- Holds a drill's clamp out in front of a robot's tool adapter.
- Datum: adapter face; z outward along the axis.
- Adapter: 20 mm centring bore; four M4 on a 59 mm circle at 0° and every 90°; a 4 mm pin on that circle at 22.5°, standing 6 mm proud.
- Clamp: 34 mm bore, from z = 78 to 150. One M8 screw enters it from the 180° side at z = 133 and must find a thread.
- The drill's body runs parallel, beside the axis; stay within a 50 mm radius.
- Drill and clamp weigh about 3 kg. The drill pushes with 50 N, 98 mm off the axis. With acceleration, allow 15 N m of bending; drill torque peaks at 4 N m.
- Light and stiff; chips and dust.
- One per robot, 400 robots a year.

Everything here is round about one axis, so I turn it in one piece from 70 mm bar of 6061-T6. A welded flange would save metal but would have to be trued afterwards.

A 4 mm spigot centres it in the adapter. The flange is 68 mm across and 8 thick, just enough to take the M4 heads outside the shaft.

The shaft is 38 mm thick up to z = 78 and then steps down to 34 for the clamp. That 2 mm shoulder sets the clamp's height, so the drill goes back to the same height after a change. It doesn't set the angle: the M8 has 0.5 mm of play each way in the clamp's 9 mm hole, which lets the bit land over 1 mm to either side, so its place must be set again before drilling.

Strength isn't the question: 15 N m at the step gives 15,000 / 3,860 = 4 MPa. Stiffness is better served by the full 38 mm, which tilts by only about 0.15 mrad over its length.

The M8 thread is 20 mm deep across the seat, so the cross screw stops the clamp from both turning and sliding off.

CAD program (FreeCAD, mm):

```python
"""Post. z runs outward along the axis, but its zero lies inside the robot's wrist: the adapter's face, the brief's datum, is at z = 172."""

import math
import FreeCAD as App
import Part
from FreeCAD import Vector

PITCH = {3: 0.5, 4: 0.7, 5: 0.8, 6: 1, 8: 1.25, 10: 1.5, 12: 1.75, 16: 2}
TAP_DRILL = {3: 2.5, 4: 3.3, 5: 4.2, 6: 5, 8: 6.8, 10: 8.5, 12: 10.2, 16: 14}
CLEARANCE = {3: 3.4, 4: 4.5, 5: 5.5, 6: 6.6, 8: 9, 10: 11, 12: 13.5, 16: 18}
POINT = 0.3  # a drill's point, in diameters
LEAD_IN = 0.5
PLAY = 0.02  # on the radius of a pilot
SLIP = 0.03  # a dowel's sliding hole is reamed so much over
ADAPTER_TO = 172
POST_R = 19
CLAMP_NECK = 250
CLAMP_TOP = 282
CLAMP_END = 322


def polar(r, angle):
    return (r * math.cos(math.radians(angle)), r * math.sin(math.radians(angle)))


def ring(r, count, start=0):
    return [polar(r, start + 360 * k / count) for k in range(count)]


def turned(profile):
    """The solid of revolution of (r, z) points about the z axis."""
    points = [Vector(r, 0, z) for r, z in profile]
    face = Part.Face(Part.makePolygon(points + points[:1]))
    return face.revolve(Vector(0, 0, 0), Vector(0, 0, 1), 360)


def through_holes(at, d, top, depth):
    return [Part.makeCylinder(d / 2, depth + 2, Vector(x, y, top - depth - 1)) for x, y in at]


def tapped(d, depth):
    """A blind tapped hole down from z = 0, with its drill's point."""
    drill = TAP_DRILL[d]
    drilled = depth + 3 * PITCH[d]  # how deep the drill's full diameter goes
    return turned([
        (0, 0.2),
        (d / 2, 0.2),
        (d / 2, -depth),
        (drill / 2, -depth),
        (drill / 2, -drilled),
        (0, -drilled - POINT * drill),
    ])


POST_PILOT_R, POST_SEAT_R, POST_FLANGE = 10, 17, 8
FLANGE_R = 34
FLANGE_TOP = ADAPTER_TO + POST_FLANGE
PILOT_R = POST_PILOT_R - PLAY
SEAT_R = POST_SEAT_R - PLAY

# The outside, with its edges broken
post = turned([
    (0, ADAPTER_TO - 4),
    (PILOT_R - LEAD_IN, ADAPTER_TO - 4),
    (PILOT_R, ADAPTER_TO - 4 + LEAD_IN),
    (PILOT_R, ADAPTER_TO),
    (FLANGE_R - LEAD_IN, ADAPTER_TO),
    (FLANGE_R, ADAPTER_TO + LEAD_IN),
    (FLANGE_R, FLANGE_TOP - LEAD_IN),
    (FLANGE_R - LEAD_IN, FLANGE_TOP),
    (POST_R, FLANGE_TOP),
    (POST_R, CLAMP_NECK - LEAD_IN),
    (POST_R - LEAD_IN, CLAMP_NECK),
    (SEAT_R, CLAMP_NECK),
    (SEAT_R, CLAMP_END - LEAD_IN),
    (SEAT_R - LEAD_IN, CLAMP_END),
    (0, CLAMP_END),
])

POST_HOLES = through_holes(ring(29.5, 4), CLEARANCE[4], FLANGE_TOP, POST_FLANGE)
POST_DOWEL_HOLE = through_holes([polar(29.5, 22.5)], 4 + SLIP, FLANGE_TOP, POST_FLANGE)

# The cross screw's thread runs in from the -x side
CROSS_SCREW_AT = (CLAMP_TOP + CLAMP_END) / 2 + 3
POST_THREAD = tapped(8, 20)
POST_THREAD.Placement = App.Placement(
    Vector(-SEAT_R, 0, CROSS_SCREW_AT),
    App.Rotation(Vector(0, 1, 0), -90),
)

for hole in POST_HOLES + POST_DOWEL_HOLE + [POST_THREAD]:
    post = post.cut(hole)

result = post
Part.show(result)
```
